Each float of an inflatable survey boat needs an airtight wall, so that one puncture does not sink that side.

- Float: a cloth cylinder 248 mm inside, with four lengthwise laps that step 1 mm inward. The wall's root is the datum, 150 mm aft of the float's middle.
- Chambers: about 25 litres aft and 35.5 litres fore. Both work at 0.25 bar and relieve at 0.3 bar. Either may be empty while the other is full.
- A separate folded strip, glued to the cylinder within 32 mm ahead of the root, will hold the wall's forward face.
- The sound chamber should keep useful pressure when the other one fails.
- The float is rolled up for storage.
- It goes in through the open end of a float section, before that is closed.
- 100 a year.

A flat cloth disc can carry pressure only by stretching. I make the wall a slack cone of 45°, pointing forward, from 1 mm PVC-coated polyester. It bonds to the float and rolls up with it.

At 0.3 bar the hoop tension near the root is 0.03 × 124 / cos 45° = 5.3 N/mm. If the aft chamber fails, the cone turns inside out and gives the fore chamber about 4 litres more. From 1.25 bar absolute in 35.5 litres, 0.12 bar over the atmosphere remains.

The aft chamber must be pumped up first, so that the cone points forward; it then keeps its full 0.25 bar if the fore one fails. Pumped up last, it has only 21 litres, and 1.25 × 21 / 25 = 1.05 bar absolute leaves it 0.05 bar. This order must be marked at the valves.

A 30 mm rim lies along the cylinder, aft of the root, and follows its laps. Pressure from aft pulls this rim in shear, about 1.9 N/mm or 0.06 MPa. Pressure from ahead pulls the separate strip in shear instead, so neither bond has to resist peeling alone.

The tip is flattened where the cone's radius is 15 mm. The cloth is cut flat as a sector, wrapped on a form and closed with a welded lap; 16 taped darts shape the rim. Cut off at the tip, the sector leaves a 30 mm hole. A 60 mm disc of the same cloth closes it: its outer 10 mm is notched, and it is welded 15 mm down the cone all round, on the form.

The part in OpenSCAD (millimetres):

```openscad
// Bulkhead.

$fn = 360;

FLOAT_R = 125;
SKIN = 1;
SEAM_ANGLE = 42;  // angles on the float count from its top, outboard
// a lap's width on the barrel, and the bevel of the cloth's edge
LAP = 25;
SKIVE = 2;
// its rim, the half angle of its cone and the radius of its tip
BULKHEAD_RIM = 30;
BULKHEAD_ANGLE = 45;
BULKHEAD_NOSE = 15;
eps = 0.01;

// A point of the barrel's section, so far outside the skin.
function on_ring(angle, out) = (FLOAT_R + out) * [sin(angle), cos(angle)];

// The inside of the upper port lap, from its edge to the seam, as [angle, out].
function lap_line() = [
    for (p = [
        [LAP + 2 * SKIVE, -SKIN],
        [LAP + SKIVE, -2 * SKIN],
        [SKIVE, -2 * SKIN],
        [0, -SKIN]
    ]) [SEAM_ANGLE - p[0] / FLOAT_R * 180 / PI, p[1]]
];

// A lap's line, and its mirror image about that angle.
function both_laps(line, middle) = concat(
    line,
    [for (i = [len(line) - 1 : -1 : 0]) [2 * middle - line[i][0], line[i][1]]]
);

// The face through corners [angle, out], with arcs between those at one depth.
module cloth_section(corners) {
    polygon([
        for (i = [0 : len(corners) - 2])
            let (
                a = corners[i],
                b = corners[i + 1],
                steps = a[1] == b[1] ? ceil(b[0] - a[0]) : 1
            )
            for (k = [0 : steps - 1])
                on_ring(a[0] + (b[0] - a[0]) * k / steps, a[1])
    ]);
}

// The space inside the barrel with its four laps, along z.
module inside_barrel(shrink) {
    port_half = [for (p = both_laps(lap_line(), 90)) [p[0], p[1] - shrink]];
    first = port_half[0];
    linear_extrude(height = 4 * FLOAT_R, center = true)
        cloth_section(concat(both_laps(port_half, 180), [[360 + first[0], first[1]]]));
}

// Where the bulkhead's cone has that radius.
function cone_x(radius) = (FLOAT_R - SKIN - radius) / tan(BULKHEAD_ANGLE);

// The radius at x, so far off the cone's forward face.
function on_cone(x, off) =
    FLOAT_R - SKIN - (x * sin(BULKHEAD_ANGLE) - off) / cos(BULKHEAD_ANGLE);

module bulkhead_body(shrink = 0, skirt = 0) {
    rim = -BULKHEAD_RIM - skirt;
    nose = cone_x(BULKHEAD_NOSE) - shrink;
    rotate([90, 0, 90])
        intersection() {
            translate([0, 0, rim])
                cylinder(h = nose - rim, r1 = on_cone(rim, -shrink), r2 = on_cone(nose, -shrink));
            inside_barrel(shrink);
        }
}

// A slack cone between the two chambers; it swings over toward the softer one.
module bulkhead() {
    difference() {
        bulkhead_body();
        bulkhead_body(SKIN, eps);
    }
}

bulkhead();
```
